A robot's upper arm consists of two parallel aluminium plates, each 9.5 mm thick and 34 mm wide, with 48.8 mm between them. The motor turns only plate A; plate B runs free on a bearing at the shoulder. Your part ties them, so that both swing as one and the arm doesn't twist.

Distances from the shoulder axis, on the plates' centre line:
- Plate A: slots 15.25 x 9.8 mm at 138 and 192, an 8.4 mm hole at 165.
- Plate B: the same slots at 84 and 135, the hole at 108.

Cables run along the arm from 9 mm above the centre line, and the joint at 280 needs its surroundings free from 245 on. Count on half of the motor's 35 N m passing across. The arm is closed from the sides and must come apart for service. Outdoors; 60 a year.

Half of 35 N m is 17.5 N m. It crosses as a pair of forces on two tabs about 51 mm apart, or 340 N each. On a tab of 15 x 9.53 mm that is 2.4 MPa in shear, so a single flat plate is enough.

I cut it from 9.53 mm 6061, 168 mm long, from 72 to 240 mm along the arm. Lying on the centre line it reaches only 4.8 mm up, and the corners of the M8 nuts in it 7.5 mm, which leaves the cables free. Two tabs on each edge enter the plates' slots and locate everything; they end 0.2 mm short of the outer faces.

Between each pair of tabs is a T-shaped cut-out that holds an M8 nut. A screw through the plate pulls the edge tight against it. The joint needs no thread in the web's edge and no weld, and it opens with one screw a side.

All of this lies in one outline, so the laser makes the whole part.

CAD program (CadQuery, mm):

```python
"""Web. x runs from the shoulder axis; plate A's inner face is at y = -30, plate B's at y = 18.77; the plates' centre line is at z = PLATE / 2."""

import cadquery as cq

PLATE = 9.53
CLOSE_8 = 8.4  # ISO 273 fine
SIDES = (-1, 1)  # toward plate A, toward plate B
BUSH_FLANGE = 1
GAP = BUSH_FLANGE + 0.1
W_CRANK = 30  # each W is a place across the arm: its plate's face toward -y
FLOAT = 0.6  # room for the plates' tolerances
W_INNER = W_CRANK - GAP - FLOAT - PLATE
W_DRIVEN = -W_CRANK - PLATE
TAB = 15
WEB_X = (72, 240)
WEB_SCREWS, WEB_TABS = (165, 108), ((138, 192), (84, 135))  # in plate A, in plate B


def panel(x, y):
    """A plate between two pairs of limits."""
    return (
        cq.Workplane("XY")
        .box(x[1] - x[0], y[1] - y[0], PLATE, centered=False)
        .translate((x[0], y[0], 0))
    )


def both(size):
    return -size / 2, size / 2


def t_slot():
    """Room for an M8 screw and its captive nut, from an edge at x = 0 toward +x."""
    return panel((-1, 18), both(CLOSE_8)).union(panel((7.5, 14.7), both(13.4)))


edges = (W_DRIVEN + PLATE, W_INNER)

web = panel(WEB_X, edges)
for side, edge, tabs, screw in zip(SIDES, edges, WEB_TABS, WEB_SCREWS):
    for x in tabs:
        y = sorted((edge - side * 5, edge + side * (PLATE - 0.2)))
        web = web.union(panel((x - TAB / 2, x + TAB / 2), y).edges("|Z").fillet(2))
    web = web.cut(t_slot().rotate((0, 0, 0), (0, 0, 1), -90 * side).translate((screw, edge, 0)))

result = web
```
